- Holds one of the two plain bearings in which a lifter's load beam turns through 90°. It is welded under a leg of the frame.
- Datum: middle of the bearing's axis, x along it.
- Bush: 85 outside, 60 long, pressed in.
- Thrust washers, 94 outside, run against both end faces at x = ±30.
- Leg: tube 50 (along x) by 30, leaning 8°, comes from above and is cut to fit the outside. Its middle meets the top about 2.4 mm inboard.
- Grease nipple M10 x 1 at the back, at x = 0. A set screw in the shaft is reached through the same hole.
- Load: up to 6.5 kN downward at proof.
- Both bearings must line up, 483 mm apart.
- Wet stone slurry; 600 a year.

This is a plain turned ring of S355, which welds to the leg without trouble. The outside is 95, so the end faces carry the whole 94 washer. That leaves a 5 mm wall round the 85 bore. The load hangs on two such walls, 60 long, one of them pierced by the 10 mm nipple hole: 6500 / (5 x 110) = 12 N/mm². That is the pull alone. The ring also bends, and this counts for far more. With the load spread over the lower half of the bore and the leg holding the top, the moment is greatest at the leg's edge, about 0.22 x 6500 x 45 = 64,000 N mm. On a section of 60 x 5² / 6 = 250 mm³ that makes some 260 N/mm² at proof. S355 yields at 355, so the wall holds, but it must not be made thinner.

The length equals the bush's. The leaning tube covers about 50.5 mm of it and stays on the ring at both ends, by 2 mm at the tighter one.

Welding pulls a thin ring out of round and out of line. The bore is therefore finished to 85 H7 in the welded frame, both collars in one setting.

A single M10 x 1 hole through the back wall takes the nipple's thread and lets a key through to the set screw. Chamfers of 0.5 lead the bush in.

CAD program (CadQuery, mm):

```python
"""Collar."""

import cadquery as cq

M10_FINE = (10, 1)
COLLAR_D = 95
COLLAR_L = 60
COLLAR_BORE = 85


def make_collar():
    collar = (
        cq.Workplane("YZ")
        .workplane(offset=-COLLAR_L / 2)
        .circle(COLLAR_D / 2)
        .circle(COLLAR_BORE / 2)
        .extrude(COLLAR_L)
        .edges("%CIRCLE")
        .chamfer(0.5)
    )
    # grease nipple, and the way to the journal's set screw
    nipple_hole = cq.Workplane("ZX").circle(M10_FINE[0] / 2).extrude(COLLAR_D)
    return collar.cut(nipple_hole)


result = make_collar()
```
